- Carries one finger of a three-jaw gripper and slides 6 mm radially, plus 0.5 mm at each end. Datum: the gripper's axis at the housing's front face, jaw closed.
- Housing slot, hard-anodised: 10.08 mm wide to 5.66 deep, then 18 wide to 14.24 deep, with the edges between the two widths chamfered 0.8; coating takes 0.025 mm off width and height.
- A cam rib drives it both ways. The rib's slope stands at 40° to the axis and runs outward to the rear. Its T-head is 9.6 wide and lies 1.225 to 4.175 mm from the datum, square to the slope; its web is 4.6 wide and 2.8 high, from the cam's body to the head. At assembly it enters from the front.
- A front plate covers depths 0 to 2, with a notch 10.8 wide from 9.7 mm outward.
- Finger face 3 mm proud: 10h9 wide, 4H9 x 2 cross groove at 23 mm from the axis, M5 x 10 at 7 mm either side.
- Load 130 N, 30 mm above that face; the rib pulls with 180 N.
- Greased; 9,000 a year.

A sliding part with a hook at 40° wants hard, flat faces, so I mill it from C45 bar, harden it all round, grind the guides and the hook, and blacken it. The neck is 9.99 mm wide, inside 10h9, and serves as both guide and finger face; the housing's slot holds the play.

The foot is 17.6 x 8.5 mm. It starts 7 mm from the axis while the neck starts at 11, so it runs on under the front plate and gains guided length. A 0.5 mm radius joins neck and foot.

The hook's T-slot is 10 mm wide and 3 mm high behind a 5 mm mouth, which leaves 0.05 mm of play on the rib's head. The lips are 2.5 mm thick. Closed, about 5.8 mm of their length is loaded; 128 N a side at 1.35 mm gives 29 MPa. Toward the front the slot flares by 15° a side to catch the rib at assembly.

CAD program (FreeCAD, mm):

```python
"""Jaw."""

from math import radians, tan
import FreeCAD as App
import Part
from FreeCAD import Vector

WEDGE = 40  # degrees from the axis
EDGE = 0.4  # broken edges and lead-ins
PITCH = {2: 0.4, 3: 0.5, 4: 0.7, 5: 0.8, 8: 1.25, 12: 1}  # ISO threads: coarse, and M12 fine
DRILL_POINT = 140
H9 = 0.03  # the band over the nominal size, from 3 to 6
FINGER_FACE_W, JAW_PROUD = 10, 3
JAW_W = FINGER_FACE_W - 0.01  # h9
JAW_IN, JAW_OUT = 11, 35
JAW_MID = (JAW_IN + JAW_OUT) / 2
GROOVE_W, GROOVE_DEPTH = 4 + H9 / 2, 2
FINGER_THREAD, FINGER_PITCH, FINGER_DEPTH = 5, 14, 10
FINGER_HOLES = [(0, JAW_MID + side * FINGER_PITCH / 2) for side in (-1, 1)]
FOOT_W, FOOT_TOP, FOOT_SOLE = 17.6, -5.7, -14.2
FOOT_IN = 7  # the foot runs on under the end plate
ROOT_R = 0.5
HOOK_FACE, HOOK_LIP, HOOK_FLOOR = -1.3, 1.2, 4.2  # slanted planes of the T-slot, along their normal
HOOK_W, HOOK_MOUTH = 10, 5
FLARE, FLARE_END = 15, 12  # lead-in for the cam's rib: degrees a side, and where it ends down the slope
SLOPE = App.Placement(Vector(0, 0, 0), App.Rotation(Vector(1, 0, 0), WEDGE - 90))  # x across, y down the slope


def polygon(points):
    """A flat face from its corners."""
    return Part.Face(Part.makePolygon(points + points[:1]))


def turned(*profile):
    """A solid of revolution about z from (radius, z) corners."""
    face = polygon([Vector(r, 0, z) for r, z in profile])
    return face.revolve(Vector(0, 0, 0), Vector(0, 0, 1), 360)


def point_length(d):
    return d / 2 / tan(radians(DRILL_POINT / 2))


def drill_depth(thread, depth):
    """Depth of the tap drill at full diameter: a pitch and a half past the thread, and a little more."""
    return round(depth + 1.5 * PITCH[thread] + 0.1, 1)


def tapped_hole(thread, depth):
    """A blind tapped hole from z = 0 down, with its chamfer and the drill's point."""
    r, core, deep = thread / 2, (thread - PITCH[thread]) / 2, drill_depth(thread, depth)
    return turned((0, 0), (r + 0.2, 0), (r, -0.2), (r, -depth), (core, -depth), (core, -deep),
                  (0, -deep - point_length(2 * core)))


finger_hole = tapped_hole(FINGER_THREAD, FINGER_DEPTH)

# the T
half = [(JAW_W / 2, JAW_PROUD), (JAW_W / 2, FOOT_TOP), (FOOT_W / 2, FOOT_TOP), (FOOT_W / 2, FOOT_SOLE)]
section = polygon([Vector(x, JAW_OUT, z) for x, z in half + [(-x, z) for x, z in reversed(half)]])
jaw = section.extrude(Vector(0, FOOT_IN - JAW_OUT, 0))
jaw = jaw.makeChamfer(EDGE, [e for e in jaw.Edges
                             if e.BoundBox.YLength > 1 and abs(e.CenterOfMass.x) > JAW_W / 2 + 1])
jaw = jaw.makeFillet(ROOT_R, [e for e in jaw.Edges
                              if e.BoundBox.YLength > 1 and abs(e.CenterOfMass.x) < JAW_W / 2 + 1
                              and e.CenterOfMass.z < 0])

# the step that passes under the end plate, and the neck's lead-ins
half = [(JAW_W / 2 - EDGE, JAW_IN), (JAW_W, JAW_IN + JAW_W / 2 + EDGE), (JAW_W, 0)]
step = polygon([Vector(x, y, FOOT_TOP) for x, y in [(-x, y) for x, y in half] + half[::-1]])
jaw = jaw.cut(step.extrude(Vector(0, 0, JAW_PROUD - FOOT_TOP)))

# the foot's lead-in
lead_in = polygon([Vector(-FOOT_W / 2, FOOT_IN, FOOT_TOP - EDGE),
                   Vector(-FOOT_W / 2, FOOT_IN + EDGE, FOOT_TOP),
                   Vector(-FOOT_W / 2, FOOT_IN, FOOT_TOP)])
jaw = jaw.cut(lead_in.extrude(Vector(FOOT_W, 0, 0)))

jaw = jaw.cut(Part.makeBox(FOOT_W, GROOVE_W, GROOVE_DEPTH,
                           Vector(-FOOT_W / 2, JAW_MID - GROOVE_W / 2, JAW_PROUD - GROOVE_DEPTH)))
for x, y in FINGER_HOLES:
    jaw = jaw.cut(finger_hole.translated(Vector(x, y, JAW_PROUD)))

# slanted face and T-slot
below = Part.makeBox(2 * FOOT_W, JAW_OUT, JAW_OUT, Vector(-FOOT_W, 0, HOOK_FACE - JAW_OUT))
jaw = jaw.cut(below.transformed(SLOPE.toMatrix()))
for width, start in ((HOOK_MOUTH, HOOK_FACE), (HOOK_W, HOOK_LIP)):
    half = [(width / 2 + FLARE_END * tan(radians(FLARE)), 0), (width / 2, FLARE_END), (width / 2, JAW_OUT)]
    slot = polygon([Vector(x, y, start) for x, y in half + [(-x, y) for x, y in reversed(half)]])
    slot = slot.extrude(Vector(0, 0, HOOK_FLOOR - start))
    jaw = jaw.cut(slot.transformed(SLOPE.toMatrix()))

result = jaw.removeSplitter()
Part.show(result)
```
